- Job: the undriven pivot of a small tilting camera, put in from outside once the camera hangs in its yoke. It also closes the hole it came through.
- Datum: tilt axis, x outward from the camera's middle.
- Yoke cheek: from x 10.6 to 13.5, bored 5.45 mm, with an outer seat 11.15 mm wide and 0.8 mm deep. The cap stays fixed here.
- Camera housing: end wall from x 8.95 to 10.2 with a 5.6 mm hole, which turns on the cap through 110°.
- Inside the housing, keep clear of everything below x 8.5.
- Load: part of an 8 g camera's weight, at up to 2.3 g.
- Slow motion, greased, dry air.
- The outer face is visible.
- 60,000 a year.

The load is well under 1 N and the motion slow, so a plain plastic journal will do and a bearing would add nothing. The cap is one PC-ABS injection moulding, which can be bonded into the yoke.

- The journal is 5.4 mm across: a close fit in the yoke, and 0.1 mm of play a side in the housing.
- It ends at x 8.6, so it passes right through the housing's 1.25 mm wall and bears on all of it.
- A 3 mm bore from the inner end leaves a 1.2 mm wall. A solid journal would be thick enough to sink and lose its roundness.
- An 11 mm disc fills the seat and sets the depth. It is 1.1 mm thick, so it stands 0.3 mm proud, and its edge tapers by 10°.
- A small round mark, 0.2 mm deep, sits in the middle of the face.

CAD program (CadQuery, mm):

```python
"""Pivot cap."""

import cadquery as cq

DRAFT = 1.0
MARK_DEPTH = 0.2
BARREL_X = 10.2
CHEEK_OUT = (13.5, -15.3)
DISC_D = 11
TRUNNION_D = 5.4

x = CHEEK_OUT[0] - 0.8
trunnion_x = BARREL_X - 1.6

cap = (
    cq.Workplane("YZ", origin=(x, 0, 0))
    .circle(DISC_D / 2)
    .extrude(1.1, taper=10)
    .copyWorkplane(cq.Workplane("YZ", origin=(trunnion_x, 0, 0)))
    .circle(TRUNNION_D / 2)
    .extrude(x - trunnion_x)
    .copyWorkplane(cq.Workplane("YZ", origin=(trunnion_x, 0, 0)))
    .circle((TRUNNION_D - 2.4) / 2)
    .cutBlind(x - 0.2 - trunnion_x, taper=DRAFT)
    .copyWorkplane(cq.Workplane("YZ", origin=(x + 1.1, 0, 0)))
    .circle(1.4 / 2)
    .cutBlind(-MARK_DEPTH)
)

result = cap
```
